Copper wire will be wound by needle into the slots of a steel stator, and it must never touch the iron. The liner goes into the slot first. Radii are from the stator's axis.

- The slot runs from radius 41 to 54.5 mm. It is 11.6 mm wide at the inner end and 18.9 at the outer, with straight sides and corners of 0.7 and 1 mm.
- At radius 41 two tooth tips close it to a mouth 3 mm wide, which the needle must pass freely.
- After winding, a PET wedge is pushed in lengthwise between the liner and the wire, to shut the mouth. Its head is 10.2 mm wide and 0.5 thick.
- The steel stack is 114 mm long. Mouldings 4 mm high cover the tooth ends beside the slot.
- Voltage: a 220 V drive. The iron runs at about 110 °C, and everything is varnished after winding.

Every bit of slot the liner takes is lost to copper. With twelve slots in a motor, 144,000 are needed a year.

The section is constant and the number large, so the liner is an extruded polyester (PET) channel, cut to length. Its wall is 0.5 mm, following the slot's sides and floor with matching corners.

Both edges turn in under the tooth tips, because the wire would otherwise meet bare steel there. The lips end 3.4 mm apart, 0.2 clear of the mouth on each side, so the needle doesn't catch them. That leaves a strip of bare steel at each edge of the mouth, which the liner alone doesn't cover: the wedge does, and laps each lip by 3.4 mm.

It is 119.6 mm long and stands 2.8 mm out of the stack at both ends. That gives the wire a surface path to the iron at the slot's edge, and stays below the 4 mm mouldings, so the end turns don't press on it. The channel slides in from one end, and the varnish then fixes it.

CAD program (FreeCAD, mm):

```python
"""Slot liner. Lines the slot, and turns in under both tooth tips."""

import math
import FreeCAD as App
import Part
from FreeCAD import Vector

TEETH = 12
TOOTH_W = 10
SLOT_SHOULDER = 41
SLOT_FLOOR = 54.5
SLOT_R = 1
SHOULDER_R = 0.7
SHEET, SHEETS = 0.5, 228  # of stator and rotor alike; a stack is counted to its length, within half a sheet
STACK_L = SHEET * SHEETS
LINER_T, LINER_OVER, LIP_GAP = 0.5, 2.8, 3.4  # the liner's lips end clear of the slot's mouth


def slope(degrees):
    return math.tan(math.radians(degrees))


def two_ways(side):
    """The corners of an outline that is symmetric about x, from those of one side."""
    return [*side, *[(x, -y, *rest) for x, y, *rest in side[::-1]]]


def rounded_corner(before, corner, after):
    """Where the outline enters, passes and leaves a corner (x, y, radius); a sharp corner (x, y) is one point."""
    point = Vector(corner[0], corner[1], 0)
    if len(corner) == 2:
        return [point]
    back = (Vector(before[0], before[1], 0) - point).normalize()
    ahead = (Vector(after[0], after[1], 0) - point).normalize()
    half = back.getAngle(ahead) / 2
    tangent, bulge = corner[2] / math.tan(half), corner[2] / math.sin(half) - corner[2]
    return [point + back * tangent, point + (back + ahead).normalize() * bulge, point + ahead * tangent]


def outline(points):
    """A face through (x, y) corners; a third number is the radius of that corner."""
    corners = [rounded_corner(points[k - 1], p, points[(k + 1) % len(points)]) for k, p in enumerate(points)]
    edges = []
    for last, corner in zip(corners[-1:] + corners, corners):
        edges.append(Part.LineSegment(last[-1], corner[0]).toShape())
        if len(corner) == 3:
            edges.append(Part.Arc(*corner).toShape())
    return Part.Face(Part.Wire(edges))


HALF_SLOT = 180 / TEETH


def flank(r, inset=0):
    """Half a slot's width at r along its middle: the teeth have parallel sides."""
    return r * slope(HALF_SLOT) - (TOOTH_W / 2 + inset) / math.cos(math.radians(HALF_SLOT))


def slot_wall(inset=0):
    """The corners at a tooth's tip and at the slot's floor, so far in from the iron."""
    return [(r, flank(r, inset), radius - inset) for r, radius in ((SLOT_SHOULDER + inset, SHOULDER_R), (SLOT_FLOOR - inset, SLOT_R))]


LINER_L = STACK_L + 2 * LINER_OVER

outside, inside = (two_ways([(SLOT_SHOULDER + inset, LIP_GAP / 2), *slot_wall(inset)]) for inset in (0, LINER_T))
liner = outline(outside + inside[::-1]).extrude(Vector(0, 0, LINER_L))
liner.translate(Vector(0, 0, -LINER_L / 2))

result = liner
Part.show(result)
```
